Design the front half of a hollow astronaut figure's body, from boots to shoulders. It closes on a rear half at the plane y = 0. Heights z are from the table, x from the figure's axis, in mm.

- Rear half: 2.2 screws from behind at (x ±22.5, z 60) and (±17, 40); a rebate 1.3 deep runs round its inner edge.
- Neck: clamps a collar of 47 diameter in its groove, z 79 to 81.5, without play.
- Arms: trapped roots, 7 high and 7.5 deep across the seam, at z 72; behind the wall each has a flange, 9.8 high and 11.5 deep.
- Base: boots stand at z 21, screwed from below at x ±17, 7.5 in front of the seam.
- Trim pegs of 2.4: (±23.3, 76), (0, 78), (±17, 33). Hose plugs of 4, 32° to each side at z 70.
- Wires run down both legs.
- A chest badge and hip piping need edges for printing.
- Loads: 50 N down at the neck; 50 N backward on a hand, 17 outside the torso.
- 100,000 a year.

Everything here can be drawn straight forward from the seam except the hollow soles and their screw holes, so the half body suits one ABS moulding with 2 mm walls. A lip 1.2 mm high enters the rear half's rebate and aligns the seam.

The four posts for the rear half's screws are cored beyond the screws' 5.8 mm holes. Left solid there, they would be nearly 5 mm thick and leave sink marks on the front of the torso and legs. So each hole goes on thinner, narrowing from 1.6 mm diameter to about 1.5, to a depth of 14.5 mm at z 60 and 10.5 mm at z 40, where about 2 mm of wall is left. The posts' own walls are then (4.95 - 1.45) / 2 = 1.75 mm thick at most. That is still more than the 1.2 mm usual behind a 2 mm show face, but the screws need the posts' width, so a faint mark may remain.

The neck opening is 0.04 mm under the collar's radius. Two crush ribs, 0.08 mm taller than the groove, take up the moulding tolerance there, so the collar can't rattle.

The arm notches are 0.05 mm over the roots, and the 2 mm wall around them holds the arms once the halves close. All peg holes run along the draw. The hose holes do too, and are oblong, 5 x 4.2 mm, because those plugs enter at 32° to it. Half of a 7 mm hole, cut at the seam, joins each leg to its boot for the wires.

Badge and piping stand 1 mm proud, which gives a print its edge. A shallow crease under each shoulder makes the suit look soft.

CAD program (FreeCAD, mm):

```python
"""Body front. The badge and the hips' piping stand in relief, and the suit creases under each strap."""

import math
import FreeCAD as App
import Part
from FreeCAD import Vector

WALL, DRAFT, RIB_DRAFT, RIB = 2.0, 1.0, 0.7, 1.1
LIP_H, LIP_GAP = 1.2, 0.1  # the front shells' lips enter rebates in the rear shells
PILOT, PILOT_DEPTH = 1.75, 5.8
BOSS_D = 4.6
PEG_HOLE = 2.5
GRIP = 0.04  # the interference on each face that is pressed or clamped
SIDES = (-1, 1)
BASE_TOP = 21
WIRE_HOLE = 7
TORSO_R, WAIST_Z, SHOULDER_Z = 28, 68, 81.4
BELLY = [(0, 35.5), (11, 37), (20.5, 42), (28, 48), (30.8, 54), (29.5, 61), (TORSO_R, WAIST_Z)]  # radius, height
LEG_X = 17
LEG = [(13.7, 24), (14, 30), (13.3, 37), (11.7, 44), (9.8, 51)]  # radius, height
BOOT_R, BOOT_TOE, BOOT_H, BOOT_EDGE, BOOT_SCREW_Y = 15.2, 21, 7.4, 4.4, 7.5
BODY_SCREWS = [(s * x, z) for x, z in ((22.5, 60), (LEG_X, 40)) for s in SIDES]
CORE_D, CORE_DEPTH = 1.7, {60: 14.5, 40: 10.5}  # inside the posts for these screws: diameter at the seam, and depth at each height
NECK_R = 23.5
NECK_RIB_X = 16
GROOVE_Z, BODY_GATE_X = (79, 81.5), 25.8  # where the body halves clamp the collar, and where they are gated under it
BADGE, BADGE_Z = (14, 16), 65
PIPING = [(32.5, 56.5), (25, 50), (16, 47), (16.3, 45.4), (25, 47.8), (32.5, 51.6)]  # over each hip, from the front
RELIEF = 1
CREASE_AT, CREASE = (48, 30.8, 64.5), (2.5, 18, 14)  # under each strap: bearing, radius and height of the spindle that shapes it; its radius, length and lean
KNEE_Z = 33
CLASP_Z = 78
STRAP_PEG = (23.3, 76)
ROOT_Z = 72
ROOT_H = 7
ROOT_W = 7.5
PLUG_HOLE = 4.2
SOCKET_Z = 70
SOCKET_HOLE_X, SOCKET_HOLE_W = 14.3, 5  # oblong, as the plug stands aslant to the draw
X, Y, Z = Vector(1, 0, 0), Vector(0, 1, 0), Vector(0, 0, 1)
AHEAD = Vector(0, -1, 0)


def slope(degrees):
    return math.tan(math.radians(degrees))


def rod(d, start, way, length, draft=0.0):
    """A round pin from start along way. It narrows by the draft, or widens if that is negative."""
    if draft:
        return Part.makeCone(d / 2, d / 2 - length * slope(draft), length, start, way)
    return Part.makeCylinder(d / 2, length, start, way)


def slab(x=(-90, 90), y=(-90, 90), z=(-90, 200)):
    (x0, x1), (y0, y1), (z0, z1) = sorted(x), sorted(y), sorted(z)
    return Part.makeBox(x1 - x0, y1 - y0, z1 - z0, Vector(x0, y0, z0))


def above(z, lean):
    """The room above a plane that crosses the z axis at that height, with its normal along (0, lean, 1)."""
    room = Part.makeBox(180, 180, 90, Vector(-90, -90, 0))
    return room.transformed(App.Placement(Vector(0, 0, z), App.Rotation(Z, Vector(0, lean, 1))).toMatrix())


def pad(size, corner, at, length, draft=DRAFT):
    """A rectangle with round corners, drawn to the front with draft."""
    wires = []
    for depth in (0, length):
        less = depth * slope(draft)
        r = max(corner - less, 0.3)
        w, h = size[0] / 2 - less - r, size[1] / 2 - less - r
        arcs = []
        for k, (i, j) in enumerate(((1, 1), (-1, 1), (-1, -1), (1, -1))):
            hub = at + Vector(i * w, -depth, j * h)
            angles = [math.radians(90 * k + a) for a in (0, 45, 90)]
            arcs.append([hub + Vector(r * math.cos(a), 0, r * math.sin(a)) for a in angles])
        edges = []
        for k in range(4):
            edges.append(Part.Arc(*arcs[k]).toShape())
            edges.append(Part.LineSegment(arcs[k][2], arcs[(k + 1) % 4][0]).toShape())
        wires.append(Part.Wire(edges))
    return Part.makeLoft(wires, True, True)


def turned(edges):
    """A solid of revolution about z."""
    return Part.Face(Part.Wire(edges)).revolve(Vector(0, 0, 0), Z, 360)


def pilot(at, way, depth=PILOT_DEPTH, d=PILOT):
    """A cored hole for a tapping screw, with its lead-in."""
    return rod(d + depth * slope(RIB_DRAFT), at, way, depth, RIB_DRAFT).fuse(rod(d + 0.8, at - way * 0.1, way, 0.6, 45 - 5))


LEGS = [Vector(s * LEG_X, 0, 0) for s in SIDES]


def spline(points, tangents=None):
    """A smooth curve through the points. Tangents, if given, are unit vectors for its two ends."""
    curve = Part.BSplineCurve()
    if tangents is None:
        curve.interpolate(points)
        return curve
    n = len(points) - 1
    chords = [b - a for a, b in zip(points, points[1:])]
    steps = [chord.Length for chord in chords]
    slopes = [tangents[0]] + [chord * (1 / chord.Length) for chord in chords[1:]] + [tangents[1]]
    # settle the slopes so that the curvature is continuous at each point
    for _ in range(60):
        for i in range(1, n):
            h, k = steps[i - 1], steps[i]
            pull = chords[i - 1] * (3 * k / h) + chords[i] * (3 * h / k)
            slopes[i] = (pull - slopes[i - 1] * k - slopes[i + 1] * h) * (0.5 / (h + k))
    poles = [points[0], points[0] + slopes[0] * (steps[0] / 3)]
    for i in range(1, n):
        a = points[i - 1] + slopes[i - 1] * (steps[i - 1] / 3)
        b = points[i] - slopes[i] * (steps[i - 1] / 3)
        poles.append(b + (b - a) * (steps[i] / steps[i - 1]))
    poles += [points[n] - slopes[n] * (steps[n - 1] / 3), points[n]]
    knots = [sum(steps[:i]) for i in range(n + 1)]
    curve.buildFromPolesMultsKnots(poles, [4] + [1] * (n - 1) + [4], knots, False, 3)
    return curve


def inset_curve(rows, inset, tangents=None):
    """Points along the smooth outline through the rows, moved inward."""
    edge = spline([Vector(0, r, z) for r, z in rows], tangents).toShape()
    places = [edge.getParameterByLength(edge.Length * k / 24) for k in range(25)]
    return [edge.valueAt(u) + X.cross(edge.tangentAt(u)) * inset for u in places]


def torso(inset):
    outline, top = inset_curve(BELLY, inset, [Y, Z]), SHOULDER_Z + 2
    outline[0], outline[-1] = Vector(0, 0, BELLY[0][1] + inset), Vector(0, TORSO_R - inset, WAIST_Z)
    rest = Part.makePolygon([outline[-1], Vector(0, TORSO_R - inset, top), Vector(0, 0, top), outline[0]])
    solid = turned([spline(outline, [Y, Z]).toShape()] + rest.Edges)
    # the shoulders fall away from the seam by the draft
    return solid.cut(above(SHOULDER_Z - inset, -slope(RIB_DRAFT)))


def leg(inset):
    outline, low = inset_curve(LEG, inset), BASE_TOP + BOOT_H if inset else BASE_TOP + BOOT_H - WALL
    rest = Part.makePolygon([outline[-1], Vector(0, 0, outline[-1].z), Vector(0, 0, outline[0].z), outline[0]])
    return turned([spline(outline).toShape()] + rest.Edges).common(above(low, slope(DRAFT)))


def boot(inset):
    """Round at the heel and drawn out to the toe. Inside, it is open below."""
    r, edge, top, low = BOOT_R - inset, BOOT_EDGE - inset, BASE_TOP + BOOT_H - inset, BASE_TOP - bool(inset)
    corner = Vector(0, r - 0.1 - edge * (1 - math.sqrt(0.5)), top - edge * (1 - math.sqrt(0.5)))
    start, end = Vector(0, r - 0.1, top - edge), Vector(0, r - 0.1 - edge, top)
    rest = Part.makePolygon([end, Vector(0, 0, top), Vector(0, 0, low), Vector(0, r, low), start])
    heel = turned([Part.Arc(start, corner, end).toShape()] + rest.Edges)
    return heel.transformGeometry(App.Matrix(1, 0, 0, 0, 0, (BOOT_TOE - inset) / r, 0, 0, 0, 0, 1, 0, 0, 0, 0, 1))


def body_skin(inset):
    limb = leg(inset) if inset else leg(0).fuse(boot(0))
    return torso(inset).fuse([limb.translated(at) for at in LEGS])


def half_shell():
    """The front shell of the body, with its lip."""
    shell = body_skin(0).common(slab(y=(0, -90)))
    lip = body_skin(WALL / 2 + LIP_GAP / 2).common(slab(y=(-1, LIP_H)))
    return shell.fuse(lip).cut(body_skin(WALL))


def body_openings():
    """Halved at the seam: the neck, which closes tight on the collar, the notches for the arms, and the way for the wires down each leg."""
    neck = rod(2 * (NECK_R - GRIP), Vector(0, 0, SHOULDER_Z - 4), Z, 20)
    h, w = (ROOT_H + 0.05) / 2, (ROOT_W + 0.05) / 2
    roots = [slab((s * 24, s * 64), (-w, w), (ROOT_Z - h, ROOT_Z + h)) for s in SIDES]
    return [neck, *roots, *(rod(WIRE_HOLE, Vector(s * LEG_X, 0, BASE_TOP + 4), Z, 5) for s in SIDES)]


def body_holes():
    """Through the wall along the draw: for the pegs of the trim and the hoses."""
    pegs = [(s * STRAP_PEG[0], STRAP_PEG[1]) for s in SIDES]
    pegs += [(0, CLASP_Z), *((s * LEG_X, KNEE_Z) for s in SIDES)]
    holes = [rod(PEG_HOLE, Vector(x, -5, z), AHEAD, 50) for x, z in pegs]
    return holes + [pad((SOCKET_HOLE_W, PLUG_HOLE), 2, Vector(s * SOCKET_HOLE_X, -5, SOCKET_Z), 50, 0) for s in SIDES]


def boot_boss():
    return rod(BOSS_D, Vector(0, -BOOT_SCREW_Y, BASE_TOP), Z, BOOT_H, -DRAFT)


def body_half():
    inside = body_skin(WALL / 4)
    room = boot(WALL).cut(boot_boss())
    half = half_shell().cut([room.translated(at) for at in LEGS])
    extras = [rod(BOSS_D, Vector(x, 0, z), AHEAD, 45, -RIB_DRAFT).common(inside) for x, z in BODY_SCREWS]
    # crush ribs above and below the shoulder fill the collar's groove
    for s in SIDES:
        x = s * NECK_RIB_X
        rib = slab((x - RIB / 2, x + RIB / 2), (-16, -23), (GROOVE_Z[0] - GRIP, GROOVE_Z[1] + GRIP))
        extras.append(rib.common(rod(2 * TORSO_R - WALL, Vector(0, 0, WAIST_Z), Z, 20)))
    # a land for the gate, as high as the ribs
    extras.append(slab((BODY_GATE_X - 1.5, BODY_GATE_X + 1.5), (0, -1.4), (GROOVE_Z[1] + GRIP - 1, GROOVE_Z[1] + GRIP)))
    pilots = [pilot(at + Vector(0, -BOOT_SCREW_Y, BASE_TOP), Z, BOOT_H - WALL) for at in LEGS]
    return half.fuse(extras).cut(body_openings() + body_holes() + pilots)


def hip_piping():
    points = [Vector(x, 0, z) for x, z in PIPING]
    outline = Part.Wire([
        Part.Arc(*points[:3]).toShape(),
        Part.LineSegment(points[2], points[3]).toShape(),
        Part.Arc(*points[3:]).toShape(),
        Part.LineSegment(points[5], points[0]).toShape(),
    ])
    tip = outline.makeOffset2D(-28 * slope(RIB_DRAFT)).translated(AHEAD * 28)
    return Part.makeLoft([outline, tip.Wires[0]], True, True)


def suit_crease(side):
    (bearing, r, z), (girth, length, lean) = CREASE_AT, CREASE
    low, high = Vector(0, 0, -length / 2), Vector(0, 0, length / 2)
    spindle = turned([Part.Arc(low, Vector(0, -girth, 0), high).toShape(), Part.LineSegment(high, low).toShape()])
    turn = App.Placement(Vector(0, 0, 0), App.Rotation(Z, side * bearing))
    tilt = App.Placement(Vector(0, -r, z), App.Rotation(X, -lean))
    return spindle.transformed((turn * tilt).toMatrix())


relief, piping = torso(-RELIEF).cut(torso(WALL / 4)), hip_piping()
outlines = [pad(BADGE, 4.5, Vector(0, -25, BADGE_Z), 8), piping, piping.mirror(Vector(0, 0, 0), X)]
part = body_half().fuse([outline.common(relief) for outline in outlines])
part = part.cut([pilot(Vector(x, 0, z), AHEAD) for x, z in BODY_SCREWS] + [suit_crease(s) for s in SIDES])
# thinner cores go on from the screws' holes nearly to the wall, against sink marks on the front
part = part.cut([rod(CORE_D, Vector(x, 0, z), AHEAD, CORE_DEPTH[z], 0.5) for x, z in BODY_SCREWS])

result = part.removeSplitter()
Part.show(result)
```
